Two of these carry the hot chamber of a benchtop vacuum oven above its cool steel base. As little heat as possible may flow down.

Sizes, seen from the front, run from the middle one of three 6.6 mm holes in the base, in a row across the oven at 255 mm pitch.

- The chamber rests by a 12 mm thick rib, 52 mm above the base and 20 mm behind the row. The rib has M5 threads in its underside, 227.5 mm to the right and 112.5 mm to the left.
- Load: 300 N at each thread.
- Under the base runs a 35 mm wide rail, centred 28 or 46 mm behind the row. The oven's feet stand 282 mm either side of the middle.
- Hot, each thread moves 0.5 mm outward, and the two bearers' tops part by 1.2 mm.
- Width free between the housing's lips: 597 mm.
- Yearly need: 1,200.

The bearer has to be stiff downward, yet a poor path for heat. I fold it from 3 mm stainless 304, which conducts far less than plain steel, into a channel with one upright web.

Only two perches, each 50 mm wide, reach the rib. Between them the web stops 9 mm lower, so nothing else touches the chamber.

The foot is 50 mm deep. That puts the web over the rail at both places, while the three bolts pass beside the rail. Clinch nuts in the foot let these bolts be driven from below.

As a beam between the oven's feet it carries about 40 N m. With a section modulus near 1,470 mm³ that is 28 MPa.

The perches have slots 8 mm long and 5.5 mm wide, running across the oven. An M5 bolt can move 1.5 mm either way in them, and the chamber asks for 0.5 mm. Lengthwise growth is taken by the thin webs, which lean.

The model, in FreeCAD:

```python
"""Bearer. A beam from foot to foot over one of the base's rails. Only its two perches touch the chamber, so that little heat flows down.

The origin lies on the base at the web's rear face, 38 behind the middle hole. Seen from the front, x runs to the left, y toward the viewer and z up.
"""

import math

import FreeCAD as App
import Part
from FreeCAD import Vector

WIDTH = 635
HEIGHT = 520
FOOT_H = 26
RAIL_H = 8
BASE_T = 2
BASE_Z = FOOT_H + RAIL_H
FLOOR_Z = BASE_Z + BASE_T
MID_Z = FLOOR_Z + HEIGHT / 2
LIP = 19
CORNER_R = 6
LIPS_APART = WIDTH - 2 * LIP - 2  # what fits between the housing's lips
CLEAR = {4: 4.5, 5: 5.5, 6: 6.6}
CHAMBER_X = (HEIGHT - WIDTH) / 2
BORE = 356
WALL = 5
SHELL = BORE + 2 * WALL
RIB_H = 25
RIBBED = SHELL + 2 * RIB_H
BEARER_T, BEARER_L, BEARER_H = 3, LIPS_APART - 7, MID_Z - RIBBED / 2 - FLOOR_Z
BEARER_LEG, BEARER_HOLE_Y, BEARER_PITCH = 50, 38, 255  # its foot, and the bolts that pass beside the rail
PERCH_W, PERCH_LEG, PERCH_HOLE_Y, PERCH_X, PERCH_RISE, PERCH_SLOT, PERCH_ROOT_R = 50, 28, 18, 170, 9, 8, 2.5  # the two perches that it holds up to the chamber
Y = Vector(0, 1, 0)
Z = Vector(0, 0, 1)
SIDES = (-1, 1)


def fold(corner, inward, up, length, leg, t):
    """A square bend with its leg. corner: the middle of the sharp outer edge."""
    outer = 2 * t
    along = inward.cross(up) * length

    def at(a, b):
        return corner - along * 0.5 + inward * a + up * b

    mid_out = outer - outer * math.sqrt(0.5)
    mid_in = outer - (outer - t) * math.sqrt(0.5)
    edges = [
        Part.Arc(at(outer, 0), at(mid_out, mid_out), at(0, outer)).toShape(),
        Part.LineSegment(at(0, outer), at(0, leg)).toShape(),
        Part.LineSegment(at(0, leg), at(t, leg)).toShape(),
        Part.LineSegment(at(t, leg), at(t, outer)).toShape(),
        Part.Arc(at(t, outer), at(mid_in, mid_in), at(outer, t)).toShape(),
        Part.LineSegment(at(outer, t), at(outer, 0)).toShape(),
    ]
    return Part.Face(Part.Wire(edges)).extrude(along)


def slot(x, y, z, length, width, depth):
    """A slot along X, centred on x and y, from z upwards."""
    r, half = width / 2, (length - width) / 2
    edges = [
        Part.LineSegment(Vector(x - half, y - r, z), Vector(x + half, y - r, z)).toShape(),
        Part.Arc(Vector(x + half, y - r, z), Vector(x + half + r, y, z), Vector(x + half, y + r, z)).toShape(),
        Part.LineSegment(Vector(x + half, y + r, z), Vector(x - half, y + r, z)).toShape(),
        Part.Arc(Vector(x - half, y + r, z), Vector(x - half - r, y, z), Vector(x - half, y - r, z)).toShape(),
    ]
    return Part.Face(Part.Wire(edges)).extrude(Vector(0, 0, depth))


CLINCH = {3: (4.2, 6.3, 1.5), 4: (5.4, 7.9, 2), 5: (6.4, 8.7, 2), 6: (8.7, 11, 4)}  # shank, body, body's height

t, perches = BEARER_T, [CHAMBER_X + s * PERCH_X for s in SIDES]

# The web, with its upper corners and the roots of the perches rounded
web_top = BEARER_H - PERCH_RISE
web = Part.makeBox(BEARER_L, t, web_top - 2 * t, Vector(-BEARER_L / 2, 0, 2 * t))
corners = [e for e in web.Edges if abs(e.Length - t) < 1e-4 and abs(e.CenterOfMass.z - web_top) < 1e-4]
web = web.makeFillet(CORNER_R, corners)
web = web.multiFuse(
    [Part.makeBox(PERCH_W, t, BEARER_H - 4 * t, Vector(x - PERCH_W / 2, 0, 2 * t)) for x in perches]
).removeSplitter()
roots = [
    e
    for e in web.Edges
    if abs(e.Length - t) < 1e-4
    and abs(e.CenterOfMass.z - web_top) < 1e-4
    and any(abs(abs(e.CenterOfMass.x - x) - PERCH_W / 2) < 1e-4 for x in perches)
]
web = web.makeFillet(PERCH_ROOT_R, roots)

folds = [fold(Vector(0, 0, 0), Z, Y, BEARER_L, BEARER_LEG, t)]
for x in perches:
    folds.append(fold(Vector(x, 0, BEARER_H), Z * -1, Y, PERCH_W, PERCH_LEG, t))
bearer = web.multiFuse(folds).removeSplitter()

for i in (-1, 0, 1):
    bearer = bearer.cut(Part.makeCylinder(CLINCH[6][0] / 2, t, Vector(i * BEARER_PITCH, BEARER_HOLE_Y, 0)))
for x in perches:
    # the chamber grows with heat: across in these slots, lengthwise by 1.2 as the two webs lean
    bearer = bearer.cut(slot(x, PERCH_HOLE_Y, BEARER_H - t, PERCH_SLOT, CLEAR[5], t))

result = bearer.removeSplitter()
Part.show(result)
```
